A foam core is drawn through a braiding ring on the end of a robot, and this part is all that holds it.

Measure from the knee, where the axes of holder and core socket cross at a 55° change of direction. Holder side: a 20.25 mm bore, with its mouth 22 mm and its floor 98 mm before the knee, and an M8 cross screw at 84 mm. Seen from the holder, that screw's axis lies 28° clockwise from the plane of the two axes. Core side: a 20.25 mm socket that ends 150 mm past the knee. Two M6 screws, at 95 and 125 mm, come through the core from the inside of the angle.

Pull and weight give up to 160 N m. Dry, dusty air; hands touch it at every change of core. 400 a year.

Both bores are 20.25 mm, so a 20 mm round bar with one bend does the job, with no joint to work loose.

The solid bar has 785 mm³ and sees 160,000 / 785 = 204 MPa at the holder's mouth. The M6 holes are worse, as they lie in the plane of the bend and leave about 400 mm³. If the whole moment reached them, the stress would be 400 MPa. Structural steel S355 would yield there, so the bar is tempered 42CrMo4.

The bend's radius is 40 mm on the bar's axis. It starts 21 mm before the knee, and the holder's mouth is at 22, so a radius much over 42 mm would run into the holder.

The 8.2 mm cross hole and the two M6 threads are made in a jig after bending, because their angles count from the bend. The ends are chamfered by 0.8 mm to enter the bores, and zinc plating keeps off rust.

CAD program (build123d, mm):

```python
"""Core rod."""

import math
from collections import namedtuple
from build123d import *

Holes = namedtuple("Holes", "plane spots d depth kind", defaults=["drill"])  # kind: drill, ream, tap, or port (fine thread)


def polar(radius, degrees):
    return radius * math.cos(math.radians(degrees)), radius * math.sin(math.radians(degrees))


def pair(pitch):
    return [(-pitch / 2, 0), (pitch / 2, 0)]


CENTRE = [(0, 0)]
LEAD = 0.8
PITCH = {3: 0.5, 4: 0.7, 5: 0.8, 6: 1, 8: 1.25, 10: 1.5, 12: 1.75, 16: 2, 20: 2.5, 24: 3}  # ISO 261
ALONG_X = Plane.YZ
ROD_SCREW = Holes(Plane((19, 0, 486), (0, 0, 1), (1, 0, 0)), CENTRE, 8.2, 19)  # through the rod, for its pull and twist
ROD_D, ROD_FROM, ROD_KNEE, ROD_BEND, ROD_RADIUS, ROD_ROLL, ROD_LEG = 20, 472, 570, 55, 40, 242, 150
ROD = Pos(ROD_KNEE, 0, 0) * Rot(ROD_ROLL, 0, 0)
ROD_HOLES = Holes(Plane(Rot(0, ROD_BEND + 90, 0) * Pos(ROD_D / 2, 0, 110) * Rot(0, 90, 0)), pair(30), 6, 22, "tap")  # for the two screws that peg the core


def outline(points):
    """A face through corners (u, v) or (u, v, radius)."""
    with BuildSketch(mode=Mode.PRIVATE) as sketch:
        with BuildLine():
            Polyline([p[:2] for p in points], close=True)
        make_face()
        for u, v, radius in (p for p in points if len(p) == 3):
            fillet(sketch.vertices().sort_by_distance((u, v, 0))[0], radius)
    return sketch.face()


def turned(points, plane=Plane.XY, mode=Mode.ADD):
    """Revolves an outline of (diameter, place) or (diameter, place, radius) about the plane's z."""
    face = outline([(p[0] / 2, *p[1:]) for p in points])
    return revolve(plane.location * Plane.XZ.location * face, Axis(plane.origin, plane.z_dir), mode=mode)


def pitch_of(holes):
    return 1.5 if holes.kind == "port" else PITCH[holes.d]


def drill_size(holes):
    """The drill for these holes, and how deep its full diameter goes."""
    if holes.kind in ("tap", "port"):
        return round(holes.d - pitch_of(holes), 1), holes.depth + 2 * pitch_of(holes)
    return round(holes.d) - 0.25 if holes.kind == "ream" else holes.d, holes.depth


def point_of(d):
    """The length of a 118 degree drill's point."""
    return d / 2 / math.tan(math.radians(59))


def drill(*groups):
    for holes in groups:
        d, depth = drill_size(holes)
        step = [(holes.d, -holes.depth)] * (d < holes.d) + [(d, -holes.depth)] * (depth > holes.depth)
        with BuildPart(mode=Mode.PRIVATE) as tool:
            turned([(0, 1), (holes.d, 1), *step, (d, -depth), (0, -depth - point_of(d))])
        with Locations(holes.plane), Locations(*holes.spots):
            add(tool.part, mode=Mode.SUBTRACT)


ROD_CROSS_HOLE = Holes(Plane(ROD.inverse() * ALONG_X.location * ROD_SCREW.plane.offset(-9).location), CENTRE, ROD_SCREW.d, ROD_D + 2)

with BuildPart() as bar:
    with BuildLine(Plane.XZ):
        FilletPolyline((ROD_FROM - ROD_KNEE, 0), (0, 0), polar(ROD_LEG, -ROD_BEND), radius=ROD_RADIUS)
    with BuildSketch(ALONG_X.offset(ROD_FROM - ROD_KNEE)):
        Circle(ROD_D / 2)
    sweep()
    chamfer(bar.faces().filter_by(GeomType.PLANE).edges(), LEAD)
    drill(ROD_HOLES, ROD_CROSS_HOLE)

result = bar.part
```
